- Covers the main switch and a jump-start socket in the curved front of a driverless vehicle. It is opened a few times a month, without tools, and must not get lost.
- Opening: 66 mm along the wall, 128 mm high. The wall is 1.5 mm sheet with an outer radius of 170 mm, upright.
- Behind the opening are two ledges, 4 mm thick, with their undersides 4 and 74 mm above its lower edge and their front edges in line with the wall's inner face. On each stands a 12 × 5 × 5 mm magnet, 5 mm high, whose face lies 1.6 mm inside the wall's outer face.
- A cord from the cover ends in a small stick-on mount, 19 × 14 mm, on the inside of this part.
- It should sit flush, with an even joint, and nothing may stick out to catch clothes.
- Painted like the cover; 200 a year.

The magnets decide the material: it must be steel. I take 1.5 mm DC01, as thick as the wall, so that the outside is flush while the inside stops 0.1 mm short of the magnets.

The blank is laser-cut to 64.7 × 127 mm and bent to the wall's radius, which brings its outside to 65 mm and leaves 0.5 mm all round for paint and for tipping. It is pressed between a radiused punch and a polyurethane pad, because rolls would leave the ends of so short a piece flat, and proud of the wall. The edges are brushed round before coating, because fingers take hold of them.

It needs no handle or hinge. The upper ledge lies well below the top edge, with more than 40 mm of free sheet above it. A push there tips the hatch about that ledge, and its lower end swings out off the lower magnet. At about 0.1 kg it then hangs from its cord without harm. The inside stays plain. The cord's mount is stuck on between the lower magnet and the upper ledge, where 61 mm of height is free; on a ledge or a magnet it would keep the hatch from closing. Its long side stands upright: across its 14 mm the sheet curves by only 0.15 mm, which the adhesive pad takes up.

The model, in FreeCAD:

```python
"""Hatch. A push on its top edge tips it off its magnets, and bares the main switch; it then hangs on a tether.
z = 0 is the opening's lower edge; x and y start from the middle of the vehicle, whose front is -y.
A "run" is the distance along the wall's outer face from the middle of the front."""

import math
import FreeCAD as App
import Part
from FreeCAD import Vector

HALF_LENGTH = 371
END_FLAT, CORNER_R = 68, 170
COVER_T = 1.5
HATCH_RUN = 112
HATCH_W = 66
HATCH_H = 128
HATCH_GAP = 0.5


def wall_point(run, inset, z):
    """A point on the front corner's arc, which holds the whole hatch."""
    turn = (run - END_FLAT) / CORNER_R
    radius = CORNER_R - inset
    return Vector(END_FLAT + radius * math.sin(turn), CORNER_R - HALF_LENGTH - radius * math.cos(turn), z)


def band(middle, width, outer, inner, z0, z1):
    """A strip that follows the outline about a run, between two insets."""
    start, end = middle - width / 2, middle + width / 2
    a, b, c = (wall_point(run, outer, z0) for run in (start, middle, end))
    d, e, f = (wall_point(run, inner, z0) for run in (end, middle, start))
    wire = Part.Wire([
        Part.Arc(a, b, c).toShape(),
        Part.LineSegment(c, d).toShape(),
        Part.Arc(d, e, f).toShape(),
        Part.LineSegment(f, a).toShape(),
    ])
    return Part.Face(wire).extrude(Vector(0, 0, z1 - z0))


hatch = band(HATCH_RUN, HATCH_W - 2 * HATCH_GAP, 0, COVER_T, HATCH_GAP, HATCH_H - HATCH_GAP)

result = hatch
Part.show(result)
```
